This is the fixed internal gear of an 80:1 strain wave set, 500 a year, running in clean grease. It sits in an 85 H6 housing seat and is held from the housing side by six M4 screws on a 75 mm circle, each in a shear sleeve 7.9 mm outside and 4 mm proud, with six M3 screws midway between; a turning ring begins 14.5 mm from the housing face. Inside it runs a thin sleeve with 160 teeth of module 0.4, tips 63.9 mm when round, which two opposite lobes lift by 0.4 mm and which must fall back 1/80 turn per input turn, with a reaction of 56 N m rated and 122 N m in an emergency stop.

Falling back 1/80 turn means two teeth more than the sleeve, so 162. Tips at 63.7 mm and roots at 64.9 mm put the lifted teeth 0.5 mm deep, and let them pass 0.3 mm clear on the short axis.

The ring is turned from tempered 42CrMo4 tube, broached, then ground outside true to its teeth. The spaces narrow from 0.71 to 0.31 mm before rounding, and 0.25 mm tip radii ease the sleeve's teeth in under load.

Every hole opens on the housing face, since a screw head on the other side would meet the turning ring. The counterbores are 8 mm wide and 4.5 mm deep, which leaves 1.05 mm of steel behind the tooth roots. Below them, 8 mm of M4 thread ends 1.5 mm short of the far face, and that sets the 14 mm width. The M3 threads are 6 mm deep.

CAD program (build123d, mm):

```python
"""Static ring. Its twelve screws come from above, through the housing; no head lies between the rings."""

import math
from build123d import *

RATIO = 80
FLEX_TEETH = 2 * RATIO
STATIC_TEETH = FLEX_TEETH + 2
EDGE = 0.3  # chamfers and lead-ins
RING_D = 85  # h5 pilot, for an H6 seat
RING_W = 14
RING_TIP_D = 63.7
RING_ROOT_D = 64.9
STATIC_SPACE = (0.71, 0.31, 0.25, 0.15)  # the round tips let the teeth enter 0.03 clear at the momentary torque
BOLT_CIRCLE = 75
BOLTS = 6  # M4, class 12.9, with thread locker: on clean faces they hold the ring to 180 N m
COUNTERBORE_D = 8  # for the housing's shear sleeves round the M4 screws; they have 0.1 of play, and leave the centring free
COUNTERBORE_DEPTH = 4.5
SMALL_ANGLE = 180 / BOLTS
BOLT_THREAD = (4, 0.7, 8, 10.5, 4.6)  # M4, under the counterbores
SMALL_THREAD = (3, 0.5, 6, 8, 3.6)  # M3 in the static ring, for six more screws from the housing
DRILL_POINT = 140


def across(point):
    """The point's mirror image in the X axis."""
    return Vector(point.X, -point.Y)


def toothed_outline(flank, teeth, inner_radius, outer_radius, places):
    """A closed outline from one flank, which runs outward beside the X axis: rounded at both ends, mirrored, and repeated at each place."""
    foot, head = flank @ 0, flank @ 1
    with BuildSketch() as half:
        with BuildLine():
            add(flank)
            Polyline(head, (head.X, 0), (0, 0), across(foot).rotate(Axis.Z, 360 / teeth), foot)
        make_face()
        for corner, radius in ((foot, inner_radius), (head, outer_radius)):
            fillet(half.vertices().sort_by_distance(corner)[0], radius)
    side = Wire(half.edges().sort_by_distance(flank @ 0.5)[:3])
    foot, head = sorted((side @ 0, side @ 1), key=lambda end: end.X)
    tooth = [*side.edges(), *side.mirror(Plane.XZ).edges(), Edge.make_line(head, across(head))]
    lands = [Edge.make_line((place * Pos(foot)).position, (following * Pos(across(foot))).position)
             for place, following in zip(places, places[1:] + places[:1])]
    return Face(Wire([place * edge for place in places for edge in tooth] + lands))


def ring_teeth(teeth, space):
    """The room inside a ring's teeth, with a tooth space on the Y axis."""
    tip_width, root_width, tip_radius, root_radius = space
    flank = Edge.make_line(*[(math.sqrt(d**2 - w**2) / 2, w / 2) for d, w in ((RING_TIP_D, tip_width), (RING_ROOT_D, root_width))])
    return toothed_outline(flank, teeth, tip_radius, root_radius, PolarLocations(0, teeth, 90).local_locations)


def tapped_hole(thread):
    """A blind tapped hole that goes down from the origin: countersink, thread, core and drill point."""
    d, pitch, depth, drilled, mouth = thread
    core = (d - pitch) / 2
    point = core / math.tan(math.radians(DRILL_POINT / 2))
    with BuildPart() as hole:
        with BuildSketch(Plane.XZ):
            Polygon((0, 0), (0, -drilled - point), (core, -drilled), (core, -depth), (d / 2, -depth),
                    (d / 2, (d - mouth) / 2), (mouth / 2, 0), align=None)
        revolve(axis=Axis.Z)
    return hole.part


def ring_blank(lower_chamfer):
    """The chamfered ring, before its holes and teeth."""
    with BuildPart() as ring:
        with BuildSketch(Plane.XZ) as section:
            with Locations((RING_TIP_D / 2 - EDGE, 0)):
                Rectangle((RING_D - RING_TIP_D) / 2 + EDGE, RING_W, align=Align.MIN)
            chamfer(section.vertices().group_by(Axis.X)[0], 2 * EDGE)  # half of it stays on the teeth
            chamfer(section.vertices().group_by(Axis.X)[-1].sort_by(Axis.Y)[-1], EDGE)
            chamfer(section.vertices().group_by(Axis.X)[-1].sort_by(Axis.Y)[0], lower_chamfer)
        revolve(axis=Axis.Z)
    return ring.part


blank, teeth = ring_blank(EDGE), ring_teeth(STATIC_TEETH, STATIC_SPACE)
bolt_hole, small_hole = tapped_hole(BOLT_THREAD), tapped_hole(SMALL_THREAD)
with BuildPart() as ring:
    add(blank)
    with Locations((0, 0, RING_W)):
        with PolarLocations(BOLT_CIRCLE / 2, BOLTS):
            Hole(COUNTERBORE_D / 2, COUNTERBORE_DEPTH)
        with PolarLocations(BOLT_CIRCLE / 2, BOLTS, SMALL_ANGLE):
            add(small_hole, mode=Mode.SUBTRACT)
    with Locations((0, 0, RING_W - COUNTERBORE_DEPTH)):  # the cores run through, the threads end short of the gap
        with PolarLocations(BOLT_CIRCLE / 2, BOLTS):
            add(bolt_hole, mode=Mode.SUBTRACT)
    extrude(teeth, RING_W, (0, 0, 1), mode=Mode.SUBTRACT)

result = ring.part
```
